Design the body-side half of a toy cat's left front leg, which carries a driven wheel; 100,000 a year. From the hip axis, x runs down the leg, y rearward and z outward from the cat's middle. The outer half meets it at z = 50 and takes screws at (28, 9) and (64, -13.5). The hip's hub bears on a face at z = 42 with two 4.4 mm pegs, 2 mm high, at (0, ±5.7), also drilled for screws; a fixed ring sits around it, 35.5 mm across at the chest and tapering to 32 mm at its outer face, z = 41.7. The chest's flank stands at z = 37. Inside lies the wheel's gearbox, with a screw foot at (63, 16.1), z = 41.8. The motor's plug needs a 6 mm hole at (6.4, 0). The hip delivers up to 0.65 N·m, a child twisting the leg up to 2.2 N·m, and no screw may show from outside.

This half faces the body, so it is the place for every screw head. I mould it in ABS with 2 mm walls, as an open shell that draws straight off its core.

A flat round seat at z = 42, 37 mm across, clears the fixed ring's outer face by 0.3 mm. The knee's barrel stands about 1 mm inside the seat's edge, and clears the ring's taper by about 0.5 mm. Two sockets of 4.5 mm, 2 mm deep, take the hub's pegs, each with 2,200 / (2 × 5.7) = 193 N when a child twists the leg. Bosses of 7 mm back them up, and the hub's screws go in from inside before the leg is closed. The 6 mm hole beside them lets the motor's plug out.

Two screw wells rise to the seam, at the knee and near the wheel, and a third rises to the gearbox's foot. Each ends in a 1.6 mm floor for the screw head. The knee is a round barrel, 24.6 mm across, with a shallow ring groove. A 1.2 mm lip along the rim locates the outer half.

The model, in CadQuery:

```python
"""Left front inner shell."""

import math
import cadquery as cq

WALL = 2
DRAFT = 0.7
LIP_IN = 1.95
LIP_OUT = 1.03
LIP_HIGH = 1.2
CLEAR_D = 2.4
BOSS_D = 4.4
WELL_D = 5
WELL_WALL = 1.2
WELL_FLOOR = 1.6
CHEST_SIDE = 37
RING_D = (35.5, 32)
HIP_GAP = 5
HUB_SCREW_R = 5.7
HUB_PEG = 2
HUB_WIRE = (6.4, 0)
LEG_PLUG_HOLE = 6
FRONT = dict(
    rows=((-17, -16.5, 17, 33.5, 59.5, (2.4, 3), 50), (5, -15.6, 17.8, 34.3, 59.5, (2.4, 3), 50), (15, -11, 19.5, 38.3, 59.5, (2.4, 3), 50),
          (28, -3, 21.5, 41, 60, (2.5, 3), 50), (38, -5, 24.5, 39.3, 63.5, (2.5, 3), 50), (51, -14.5, 27.5, 37.5, 70, (2.5, 3), 50),
          (65, -21.3, 26.6, 37, 76, (2.5, 3.2), 50), (92.5, -21.7, 25.3, 37, 77, (2.5, 3.2), 50)),
    ends=dict(start=(17, 2), end=(23, (2.1, 1.85, 2.2))), seam=50, side=CHEST_SIDE + HIP_GAP, knee=(28, 9), knee_end=38.3,
    screws=((64, -13.5),))
KNEE_R = 12.3
KNEE_RING = (8.8, 10)
WHEEL_MOTOR_Z = 51
WHEEL_CASE_FOOT = (63, 16.1, -9.2)


def cross_section(x, y0, y1, z0, z1, n, mid, slope):
    """The lower outline across X at x: y0 to y1 wide at height mid, down to z0, n how full it is above and below."""
    y, half = (y0 + y1) / 2, (y1 - y0) / 2
    high, power = z0 - mid, n[1]
    lean = min(slope * abs(high), 0.6 * half)
    turns = [k * math.pi / 200 for k in range(201)]
    rise = [abs(math.sin(t)) ** (2 / power) if 0 < k < 200 else 0 for k, t in enumerate(turns)]
    fine = [(y + (half - lean * r) * math.copysign(abs(math.cos(t)) ** (2 / power), math.cos(t)), mid + high * r) for t, r in zip(turns, rise)]
    run = [0]
    for a, b in zip(fine, fine[1:]):
        run.append(run[-1] + math.dist(a, b))
    inner = []
    for k in range(1, 12):
        s = run[-1] * k / 12
        i = sum(length <= s for length in run) - 1
        inner.append([a + (b - a) * (s - run[i]) / (run[i + 1] - run[i]) for a, b in zip(fine[i], fine[i + 1])])
    ways = [cq.Vector(0, -lean, way * high).normalized() * (run[-1] / 12) for way in (1, -1)]
    curve = cq.Edge.makeSpline([cq.Vector(x, *p) for p in (fine[0], *inner, fine[-1])], ways, parameters=list(range(13)), scale=False)
    return cq.Wire.assembleEdges([curve, cq.Edge.makeLine(cq.Vector(x, y0, mid), cq.Vector(x, y1, mid))])


def domed(row, depth, power, neighbour):
    """Rows that close an end over depth, as far as the neighbouring row. power is how full the end is: one figure, or across, below and above."""
    x, y0, y1, z0, z1, n, mid = row
    y, powers, out = (y0 + y1) / 2, power if isinstance(power, tuple) else (power,) * 3, []
    for f in (0.12, 0.2, 0.3, 0.4, 0.5, 0.6, 0.7, 0.8, 0.87, 0.93, 0.97, 0.99, 1):
        left = (1 - f ** powers[0]) ** (1 / powers[0])
        below, above = ((1 - left ** p) ** (1 / p) for p in powers[1:])
        out.append((x + depth * (1 - left), y + (y0 - y) * f, y + (y1 - y) * f, mid + (z0 - mid) * below, mid + (z1 - mid) * above, n, mid))
    return [r for r in out if abs(r[0] - x) < abs(neighbour[0] - x) - 3]


def even(rows, count=30):
    """Rows at even steps, on curves that pass through the given ones and never overshoot them."""
    flat = [(*r[:5], *r[5], r[6]) for r in rows]
    steps = [math.hypot(b[0] - a[0], max(abs(v - u) for u, v in zip(a[1:5], b[1:5]))) for a, b in zip(flat, flat[1:])]
    rates = [[(v - u) / h for u, v in zip(a, b)] for a, b, h in zip(flat, flat[1:], steps)]
    slopes = [rates[0], *([2 * p * q / (p + q) if p * q > 0 else 0 for p, q in zip(a, b)] for a, b in zip(rates, rates[1:])), rates[-1]]
    out = []
    for i in range(count):
        s, k = i * sum(steps) / (count - 1), 0
        while k < len(steps) - 1 and s > steps[k]:
            s, k = s - steps[k], k + 1
        t, h = s / steps[k], steps[k]
        r = [(1 + 2 * t) * (1 - t) ** 2 * a + t * (1 - t) ** 2 * h * p + t * t * (3 - 2 * t) * b + t * t * (t - 1) * h * q
             for a, b, p, q in zip(flat[k], flat[k + 1], slopes[k], slopes[k + 1])]
        out.append((*r[:5], (r[5], r[6]), r[7]))
    return out


def laid(rows, wall, start, end):
    """The rows with their ends closed, moved in by wall square to the surface."""
    rows = (*domed(rows[0], *start, rows[1]), *rows[1:])
    rows = (*rows[:-1], *domed(rows[-1], -end[0], end[1], rows[-2])[::-1])
    rows = even(rows)
    if not wall:
        return rows
    out = []
    for k, r in enumerate(rows):
        a, b = rows[max(k - 1, 0)], rows[min(k + 1, len(rows) - 1)]
        slopes = [(b[i] - a[i]) / (b[0] - a[0]) * (-1 if i % 2 else 1) for i in range(1, 5)]
        shift = wall * math.sin(math.atan(sum(slopes) / 4))
        out.append((r[0] + shift, *(r[i] + (wall * math.hypot(1, m) - m * shift) * (1 if i % 2 else -1) for i, m in zip(range(1, 5), slopes)), *r[5:]))
    return out


def body(rows, wall, start, end):
    """A smooth solid through the rows, smaller by wall: the half below the seam. A room reaches past the seam."""
    rows = [(*r[:6], r[6] + 0.3 * bool(wall)) for r in laid(rows, wall, start, end)]
    near = [(rows[max(k - 1, 0)], rows[min(k + 1, len(rows) - 1)]) for k in range(len(rows))]
    steep = [min(math.hypot(1, max(abs(b[1] - a[1]), abs(b[2] - a[2])) / (b[0] - a[0])), 4) for a, b in near]
    loft = cq.Solid.makeLoft([cross_section(*r, math.tan(math.radians(1.5)) * s) for r, s in zip(rows, steep)])
    return cq.Workplane(obj=loft)


def seam_plate(rows, wall, z0, z1, start, end):
    """The outline of a body at its seam, smaller by wall, from z0 to z1."""
    rows = laid(rows, wall, start, end)
    low, high = ([(r[0], r[i]) for r in rows] for i in (1, 2))
    return (
        cq.Workplane("XY", origin=(0, 0, z0))
        .spline(low)
        .lineTo(*high[-1])
        .spline(high[-2::-1], includeCurrent=True)
        .close()
        .extrude(z1 - z0)
    )


def lip(rows, seam, **how):
    """The lip that stands on a shell's rim."""
    return seam_plate(rows, LIP_OUT, seam, seam + LIP_HIGH, **how).cut(seam_plate(rows, LIP_IN, seam - 1, seam + 2, **how))


def turned(profile, at=(0, 0)):
    """A profile of (radius, z) revolved about an upright axis."""
    return cq.Workplane("XZ").polyline(profile).close().revolve(360, (0, 0, 0), (0, 1, 0)).translate((*at, 0))


def post(at, d, z0, z1, draft=DRAFT):
    """A round post or hole, d across at z0, that widens toward z1."""
    return turned(((0, z0), (d / 2, z0), (d / 2 + abs(z1 - z0) * math.tan(math.radians(draft)), z1), (0, z1)), at)


def hole(at, d, z0, z1, lead=0.3):
    """A hole with a lead-in at its mouth, z0."""
    way = math.copysign(1, z1 - z0)
    r = d / 2
    return turned(((0, z0 - way * 0.05), (r + lead + 0.05, z0 - way * 0.05), (r, z0 + way * lead), (r, z1), (0, z1)), at)


def well(at, joint, out, d=CLEAR_D):
    """A screw well that opens toward out; its floor, with a hole of d, lies on the joint."""
    way = math.copysign(1, out - joint)
    floor = joint + way * WELL_FLOOR
    wide = WELL_D / 2 + abs(out - floor) * math.tan(math.radians(DRAFT))
    return turned(((0, joint - way), (d / 2, joint - way), (d / 2, floor), (WELL_D / 2, floor), (wide, out), (0, out)), at)


def well_tube(at, joint, out):
    return post(at, WELL_D + 2 * WELL_WALL, joint, out)


ORIGIN = (0, 0)
HUB_SCREWS = ((0, HUB_SCREW_R), (0, -HUB_SCREW_R))


def limb(leg, wall=0.0):
    return body(leg["rows"], wall, **leg["ends"])


def knee(leg, wall=0.0):
    """Half of the knee's barrel, with its rounded edge."""
    r, seam, end = KNEE_R - wall, leg["seam"] + 0.3 * bool(wall), leg["knee_end"] + wall
    return post(leg["knee"], 2 * r, seam, end, -2).faces("<Z").edges().fillet(0.5 if wall else 1.6)


def knee_ring(leg):
    end = leg["knee_end"]
    return turned(((KNEE_RING[0] - 0.2, end - 1), (KNEE_RING[1] + 0.2, end - 1), (KNEE_RING[1], end + 0.5), (KNEE_RING[0], end + 0.5)), leg["knee"])


def hip_flat(leg, wall=0.0):
    return post(ORIGIN, RING_D[0] + 1.5 + 2 * wall, leg["side"] + wall, 15, 3)


def leg_wells(leg):
    return (leg["knee"], *leg["screws"])


CASE_FOOT_Z = WHEEL_MOTOR_Z + WHEEL_CASE_FOOT[2]


def inner_leg(leg):
    seam, side = leg["seam"], leg["side"]

    room = limb(leg, WALL).union(knee(leg, WALL)).cut(hip_flat(leg, WALL))
    for p in HUB_SCREWS:
        room = room.cut(post(p, BOSS_D + 2.6, side + HUB_PEG + WELL_FLOOR, side))
    for p in leg_wells(leg):
        room = room.cut(well_tube(p, seam, 20))
    room = room.cut(well_tube(WHEEL_CASE_FOOT[:2], CASE_FOOT_Z, 30))

    part = (
        limb(leg)
        .cut(hip_flat(leg))
        .union(knee(leg).cut(post(ORIGIN, RING_D[1] + 1, side, side - HIP_GAP, 23)))
        .union(lip(leg["rows"], seam, **leg["ends"]).cut(post(leg["knee"], 2 * KNEE_R, seam - 1, seam + 2, 0)))
        .cut(room)
        .cut(knee_ring(leg))
    )
    for p in HUB_SCREWS:
        part = part.cut(hole(p, BOSS_D + 0.1, side, side + HUB_PEG)).cut(post(p, CLEAR_D, side, side + 5, 0))
    for p in leg_wells(leg):
        part = part.cut(well(p, seam, 20))
    return part.cut(well(WHEEL_CASE_FOOT[:2], CASE_FOOT_Z, 30)).cut(post(HUB_WIRE, LEG_PLUG_HOLE, side - 1, side + 3, 0))


result = inner_leg(FRONT)
```
